We need the plate that carries a satellite's mass trim stage; eight a year. Datum: x from the motor end, y from the centreline, z from the frames' seats.

- Below: a flat, stiff panel, M4 screws at y ±68.5, x 107, 161.5, 179.5, 255, 413, 571, 729, 887.
- Rail: 23 wide, ground underside 22, x 168 to 938, underside at z 2, reference side at y −11.5, thirteen M6 every 60 from x 180.
- Frames: 4 mm dowels at x 70.5 (y ±18), 183.5 (±19), 982 (±28). M4 from above at 70.5 (±33). M5 from below at 161.5 (±24), 181.5 (±30), 953 (±30), 982 (±12).
- Connector block: M3 from below, x 12.5, y 1.5 and 40.5. Cable clip: M3 at (108, 29).
- Covers: lugs seat at z 1 beyond y ±63; walls seal at y ±55, x 4 and 996.
- Up to six 1.2 mm wire pairs pass under the frames at y 42, x 50 to 987.

The rail passes on 2,000 N upward, downward or sideways; the sideways load acts 62 mm up. The frame near x 170 passes on 2,000 N along x, 62 mm up.

The panel gives the stiffness, so a 6 mm plate of 6061-T6 is enough, milled all over. It is 1,000 × 121 mm, which leaves a sealing edge outside the covers' walls. Only lugs reach out to the panel's screws. If one pair of lugs took the whole 2,000 N upward, each root would see 1,000 N × 8 mm on a section 12 × 6 mm: 111 MPa, against about 275 MPa yield. The sideways load tips the plate about its far edge: one lug alone would hold 2,000 N × 68 mm / 129 mm = 1,054 N, which makes 117 MPa.

The rail lies on a strip 2 mm high, milled back to 22 mm between the datums, so its whole ground underside bears. Three pads, 20 mm long, give its reference side a straight line without a full-length wall.

The wires lie in a groove 8 wide and 2 deep, open from above until the frames go on. M5 heads sit in flat counterbores 3 mm deep, clear of the panel. Those holes have play, so the pressed dowels alone place those frames.

The part in FreeCAD (millimetres):

```python
"""Baseplate. x and y are the brief's; z = 0 is the underside here, so the frames' seats lie at z = 6."""

import FreeCAD as App
import Part
from FreeCAD import Vector

UP = Vector(0, 0, 1)
DOWN = Vector(0, 0, -1)
SIDES = (-1, 1)
CLEAR = {2.5: 2.9, 3: 3.4, 4: 4.5, 5: 5.5, 6: 6.6}
LEAD_IN = 0.5
TIGHT = 0.02  # taken off the holes of press fits
CORNER_R = 4.5  # inside corners of milled pockets
DOWEL_D = 4
BASE_L, BASE_W, BASE_T, BASE_R = 1000, 121, 6, 4
LUG_Y, LUG_R, LUG_PITCH = 68.5, 6, 158
SEATED = 1  # every gasket is closed-cell silicone sponge, squeezed by a third to this
LUG_STEP_Y, LUG_TOP = 63, BASE_T + SEATED  # the covers seat on bare lugs, which bonds them and sets the squeeze
MOTOR_LUG_X = 107
SPAN_LUGS = [255 + i * LUG_PITCH for i in range(5)]
SEAT_W, SEAT_TOP = 22, 8  # as wide as the rail's ground underside
DATUM_XS, DATUM_L, DATUM_W, DATUM_TOP = (360, 570, 780), 20, 3, 10
GROOVE_Y, GROOVE_W, GROOVE_DEPTH, GROOVE_XS = 42, 8, 2, (50, 987)  # the harness is laid in it before the frames go on
RAIL_X = 168
RAIL_L = 770
RAIL_W = 23
RAIL_PITCH = 60
RAIL_END = 12
RAIL_HOLES = [RAIL_X + RAIL_END + i * RAIL_PITCH for i in range(13)]
OUTER_X = 70.5
OUTER_HOLE_Y = 33
OUTER_DOWEL_Y = 18
INNER_X = 170.5
INNER_L = 37
INNER_WEB_T = 9
INNER_HOLE_X = 9
FAR_X = 967
POCKET_DEPTH = 23
INNER_WEB = INNER_L / 2 - POCKET_DEPTH  # the face of this frame's web that looks away from the motor end, from the frame's middle
FOOT_SINK_D = 10.5
FOOT_SUNK = 3
INNER_WEB_MID = INNER_WEB - INNER_WEB_T / 2
INNER_WEB_SCREWS = [(INNER_WEB_MID, s * 24) for s in SIDES]
INNER_FOOT_SCREWS = [(11, s * 30) for s in SIDES]
INNER_DOWELS = [(13, s * 19) for s in SIDES]
FAR_FOOT_SCREWS = [(x, s * y) for x, y in ((-14, 30), (15, 12)) for s in SIDES]
FAR_DOWELS = [(15, s * 28) for s in SIDES]
OUTER_SCREWS = [(0, s * OUTER_HOLE_Y) for s in SIDES]
OUTER_DOWELS = [(0, s * OUTER_DOWEL_Y) for s in SIDES]
JOINT_LUGS = [INNER_X + s * INNER_HOLE_X for s in SIDES]  # one for each cover, where they meet
SOCKET_X = 2.5
SOCKET_Y = 21
SOCKET_FOOT_SCREWS = [(10, s * 19.5) for s in SIDES]
CLIP_X = 108
CLIP_Y = 22
CLIP_REACH = 7


def rounded_block(x, length, width, height, r):
    """A block on z = 0 with its middle at (x, 0) and its upright edges rounded."""
    block = Part.makeBox(length, width, height, Vector(x - length / 2, -width / 2, 0))
    return block.makeFillet(r, [e for e in block.Edges if e.BoundBox.ZLength > height / 2])


def slot(start, end, r, height):
    """A round-ended bar, upwards from the line between the centres of its ends."""
    along = (end - start).normalize() * r
    side = Vector(-along.y, along.x, 0)
    outline = Part.Wire([
        Part.LineSegment(start - side, end - side).toShape(),
        Part.Arc(end - side, end + along, end + side).toShape(),
        Part.LineSegment(end + side, start + side).toShape(),
        Part.Arc(start + side, start - along, start - side).toShape(),
    ])
    return Part.Face(outline).extrude(Vector(0, 0, height))


def hole(d, depth, sink=0, core=None):
    """A hole from z = 0 down. sink: diameter of a 90 degree countersink; core: (diameter, depth) of the narrower hole beyond a counterbore, its depth also from z = 0."""
    mouth = (sink - d) / 2 if sink else 0
    tool = Part.makeCylinder(d / 2, depth - mouth, Vector(0, 0, -depth))
    if sink:
        tool = tool.fuse(Part.makeCone(d / 2, sink / 2, mouth, Vector(0, 0, -mouth)))
    if core:
        last, deep = core
        tool = tool.fuse(Part.makeCylinder(last / 2, deep - depth, Vector(0, 0, -deep)))
    return tool


def countersink(d):
    """Mouth of the seat of an ISO 10642 head."""
    return 2.24 * d


def cut(shape, tool, points, way=UP):
    """Sinks the tool at each point into the face that looks along way."""
    turn = App.Rotation(UP, way)
    return shape.cut([tool.transformed(App.Placement(Vector(*p), turn).toMatrix()) for p in points])


def at_z(z, points, shift=0):
    return [(x + shift, y, z) for x, y in points]


BASE_LUG_HOLES = [(x, s * LUG_Y) for x in (MOTOR_LUG_X, *JOINT_LUGS, *SPAN_LUGS) for s in SIDES]
BASE_FRAME_SCREWS = at_z(0, INNER_WEB_SCREWS + INNER_FOOT_SCREWS, INNER_X) + at_z(0, FAR_FOOT_SCREWS, FAR_X)
BASE_SOCKET_SCREWS = [(SOCKET_X + x, SOCKET_Y + y, 0) for x, y in SOCKET_FOOT_SCREWS]
BASE_DOWELS = at_z(BASE_T, OUTER_DOWELS, OUTER_X) + at_z(BASE_T, INNER_DOWELS, INNER_X) + at_z(BASE_T, FAR_DOWELS, FAR_X)
CLIP_SCREW = (CLIP_X, CLIP_Y + CLIP_REACH, BASE_T)


def base_plate():
    plate = rounded_block(BASE_L / 2, BASE_L, BASE_W, LUG_TOP, BASE_R)
    lugs = [slot(Vector(x, -LUG_Y, 0), Vector(x, LUG_Y, 0), LUG_R, LUG_TOP) for x in (MOTOR_LUG_X, *SPAN_LUGS)]
    lugs.append(rounded_block(INNER_X, 2 * (INNER_HOLE_X + LUG_R), 2 * (LUG_Y + LUG_R), LUG_TOP, LUG_R))
    plate = plate.fuse(lugs).removeSplitter()
    corners = [
        e for e in plate.Edges
        if e.BoundBox.ZLength > LUG_TOP / 2
        and abs(abs(e.CenterOfMass.y) - BASE_W / 2) < 0.01
        and 2 * BASE_R < e.CenterOfMass.x < BASE_L - 2 * BASE_R
    ]
    return plate.makeFillet(CORNER_R, corners)


def rail_seat():
    """It runs out under the datums, and is milled back to the width of the rail's ground underside between them."""
    reach = RAIL_W / 2 + DATUM_W
    ends = [RAIL_X - DATUM_L, *DATUM_XS, RAIL_X + RAIL_L + DATUM_L]
    seat = Part.makeBox(RAIL_L, reach + SEAT_W / 2, SEAT_TOP, Vector(RAIL_X, -reach, 0))
    y = -SEAT_W / 2 - CORNER_R
    inset = DATUM_L / 2 + CORNER_R
    return seat.cut([
        slot(Vector(start + inset, y, 0), Vector(end - inset, y, 0), CORNER_R, SEAT_TOP)
        for start, end in zip(ends, ends[1:])
    ])


def rail_datums():
    return [
        Part.makeBox(DATUM_L, DATUM_W, DATUM_TOP, Vector(x - DATUM_L / 2, -RAIL_W / 2 - DATUM_W, 0))
        for x in DATUM_XS
    ]


base = base_plate()
base = base.cut(Part.makeBox(BASE_L + 2, 2 * LUG_STEP_Y, BASE_T, Vector(-1, -LUG_STEP_Y, BASE_T)))
base = base.fuse(rail_seat()).removeSplitter()
base = base.fuse(rail_datums()).removeSplitter()
groove_start, groove_end = [Vector(x, GROOVE_Y, BASE_T - GROOVE_DEPTH) for x in GROOVE_XS]
base = base.cut(slot(groove_start, groove_end, GROOVE_W / 2, GROOVE_DEPTH))
base = cut(base, hole(CLEAR[4], LUG_TOP), at_z(LUG_TOP, BASE_LUG_HOLES))
base = cut(base, hole(6, SEAT_TOP), [(x, 0, SEAT_TOP) for x in RAIL_HOLES])
base = cut(base, hole(4, BASE_T), at_z(BASE_T, OUTER_SCREWS, OUTER_X))
base = cut(base, hole(3, BASE_T), [CLIP_SCREW])
base = cut(base, hole(FOOT_SINK_D, FOOT_SUNK, core=(CLEAR[5], BASE_T)), BASE_FRAME_SCREWS, DOWN)
base = cut(base, hole(CLEAR[3], BASE_T, countersink(3)), BASE_SOCKET_SCREWS, DOWN)
base = cut(base, hole(DOWEL_D - TIGHT, BASE_T, DOWEL_D + 2 * LEAD_IN), BASE_DOWELS)

result = base.removeSplitter()
Part.show(result)
```
